The hub of a six-rotor spraying drone needs a flat upper member, 66 mm above a matching lower one, that ties six arms together; each arm presses on it in its plane with 1.2 kN. From the hub's centre, with x along one arm, it meets four M4 screws per arm (radii 218 and 264, 22 either side), four M4 leg screws with 12 mm washers on the arms at 0, 120, 180 and 300 degrees (radii 187 and 237, 34 either side), M4 spacers at radius 172 (30, 150, 210, 330 degrees) and at (±32, ±116), and M6 tank bolts at (58.6, -158.5), (146.6, -6.1) and (-130.1, 34.7). The battery's socket, 46 x 20 mm, is let in at (0, 134), with M3 screws at (±29, 134). At radius 148 the canopy has two studs in grommets for 12 mm holes (150 and 330 degrees) and two 10 mm posts that pass through (30 and 210 degrees). Cables pass at (±92, -4) and (48, -128). A battery 124 wide and 206 long in y passes through its middle, as does a tray with 7 mm radius ears at (±69, ±75); live leads and aerials lie close by, and 1,000 are needed a year.

The load lies in the plane, so a thin sheet will do if its holes do not crush and it does not buckle. Phenolic laminate 2.5 mm thick insulates the live leads, does not screen the aerials and weighs half as much as aluminium. Each arm's 1.2 kN is shared by four screws: 1,200 / (4 x 4 x 2.5) = 30 MPa in bearing.

Buckling is less sure. Together the six arms squeeze the strip at each end of the battery's opening with 1.2 kN. Where the socket is let in, 54 mm of the strip's width is left. Hinged at the spacers 64 mm apart, and with a modulus of 7 GPa, that would buckle at pi² x 7,000 x (54 x 2.5³ / 12) / 64² = 1.2 kN, which leaves no margin. The sheet runs on past the spacers, which helps; but they stand only 7 mm from the opening and do not hold the strip's outer side, so it may also buckle sooner. Which weighs more is not known. Before any hub flies, load the first with 1.8 kN on all six arms at once, half as much again as in use, and take a thicker sheet if it bows.

The sheet is routed to a star with one finger per arm, 74 mm wide at the tip and wider at the root. At the outer leg screws the edge is still 6.3 mm away, so a 12 mm washer bears fully.

The opening is 138 x 218 mm, which leaves the battery 7 mm at each side and 6 mm at each end. Four notches of 9 mm radius let the tray's ears through, so the tray lifts out without taking the plate off. Further openings pass cables, the battery's socket and the canopy's fixings.

The model, in build123d:

```python
"""Upper plate."""

import math
from collections import namedtuple
from build123d import *

ARM_COUNT = 6
ARM_PITCH = 360 / ARM_COUNT
GEAR_YAW = -30  # skids and tank lie along one pair of arms
CLEAR_D = {3: 3.4, 4: 4.5, 5: 5.5, 6: 6.6}  # ISO 273 medium
PLATE_T = 2.5
UPPER_STAR = (273, 37, 184, 45)
BAY = (138, 218)
POST_R = 172
POST_ANGLES = (30, 150, 210, 330)
BAY_POSTS, BAY_NOTCH_R = (64, 232), 9  # four more posts prop the upper plate against buckling at the ends of the bay
STUD_R, STUD_ANGLES, CANOPY_POST_ANGLES, CANOPY_POST_WAY = 148, (150, 330), (30, 210), 14
GROMMET_HOLE, GROMMET_BORE, _, GROMMET_LIP = GROMMET = (12, 8, 15, 2)
TRAY_POSTS = (138, 150)
SOCKET_Y, SOCKET, SOCKET_SCREW_X = 134, (46, 20), 29
DECK_WAYS = ((-92, -4), (92, -4), (48, -128))  # cable openings in the upper plate
DECK_WAY_D = 22
FOLD_X = 343
ROOT_SCREWS = [(x, y) for x in (-125, -79) for y in (-22, 22)]
FLANGE_SCREWS = [(x, y) for x in (187, 237) for y in (-34, 34)]
TANK_Y, TANK_Z = -20, 172
HANGERS_AT = ((130, -88), (130, 88), (-130, -15))
UP = (Align.CENTER, Align.CENTER, Align.MIN)
Drilling = namedtuple("Drilling", "at along d depth tap tap_depth", defaults=(0, 0))


def sin(degrees):
    return math.sin(math.radians(degrees))


def cos(degrees):
    return math.cos(math.radians(degrees))


def polar(r, angle):
    return r * cos(angle), r * sin(angle)


def grid(size):
    return [(i * size[0] / 2, j * size[1] / 2) for i in (-1, 1) for j in (-1, 1)]


def drill(holes):
    sizes = [(hole, hole.d, hole.depth) for hole in holes] + [(hole, hole.tap, hole.tap_depth) for hole in holes if hole.tap]
    for size in dict.fromkeys(size[1:] for size in sizes):
        with Locations(*[Plane(hole.at, z_dir=hole.along) for hole, d, depth in sizes if (d, depth) == size]):
            Cylinder(size[0] / 2, size[1], align=UP, mode=Mode.SUBTRACT)


def star(tip, tip_half, valley, root_half, corner=6):
    root = (valley - root_half * sin(ARM_PITCH / 2)) / cos(ARM_PITCH / 2)
    finger = [(root, -root_half), (tip, -tip_half), (tip, tip_half), (root, root_half)]
    with BuildSketch() as sketch:
        Polygon(*[Vector(p).rotate(Axis.Z, k * ARM_PITCH) for k in range(ARM_COUNT) for p in finger], align=None)
        fillet(sketch.vertices(), corner)
    return sketch.sketch


TURNS = [Rot(0, 0, k * ARM_PITCH) for k in range(ARM_COUNT)]
GEAR = Rot(0, 0, GEAR_YAW)
LEG_ARMS = (5, 0, 2, 3)  # the arm over each leg
TANK_AT = GEAR * Pos(0, TANK_Y, TANK_Z)
HANGERS_XY = [tuple((TANK_AT * Pos(x, y, 0)).position)[:2] for x, y in HANGERS_AT]
POSTS_XY = [polar(POST_R, a) for a in POST_ANGLES]
STUDS_XY, CANOPY_POSTS_XY = ([polar(STUD_R, a) for a in angles] for angles in (STUD_ANGLES, CANOPY_POST_ANGLES))


def spot(frame, x=0, y=0, z=0):
    return [round(v, 3) for v in (frame * Pos(x, y, z)).position]


def on_arms(points, arms=range(ARM_COUNT)):
    return [tuple(spot(TURNS[k], x, y)[:2]) for k in arms for x, y in points]


ROOT_XY = on_arms([(FOLD_X + x, y) for x, y in ROOT_SCREWS])
FLANGE_XY = on_arms(FLANGE_SCREWS, LEG_ARMS)
SOCKET_XY = [(s * SOCKET_SCREW_X, SOCKET_Y) for s in (-1, 1)]
SHARED_HOLES = [(p, CLEAR_D[4]) for p in ROOT_XY + POSTS_XY + grid(BAY_POSTS) + FLANGE_XY] + [(p, CLEAR_D[6]) for p in HANGERS_XY]
UPPER_HOLES = SHARED_HOLES + [(p, GROMMET_HOLE) for p in STUDS_XY] + [(p, CANOPY_POST_WAY) for p in CANOPY_POSTS_XY] + [(p, CLEAR_D[3]) for p in SOCKET_XY]


def upper_plate_outline():
    with BuildSketch() as outline:
        add(star(*UPPER_STAR))
        RectangleRounded(*BAY, 10, mode=Mode.SUBTRACT)
        with Locations(*grid(TRAY_POSTS)):  # the tray's ears pass here when it lifts out through the bay
            Circle(BAY_NOTCH_R, mode=Mode.SUBTRACT)
        with Locations(*DECK_WAYS):
            Circle(DECK_WAY_D / 2, mode=Mode.SUBTRACT)
        with Locations((0, SOCKET_Y)):
            RectangleRounded(SOCKET[0] + 0.6, SOCKET[1] + 0.6, 3.3, mode=Mode.SUBTRACT)
    return outline.sketch


outline = upper_plate_outline()
holes = UPPER_HOLES

with BuildPart() as sheet:
    extrude(outline, amount=PLATE_T, dir=(0, 0, 1))
    drill([Drilling((*p, 0), (0, 0, 1), d, PLATE_T) for p, d in holes])

result = sheet.part
```
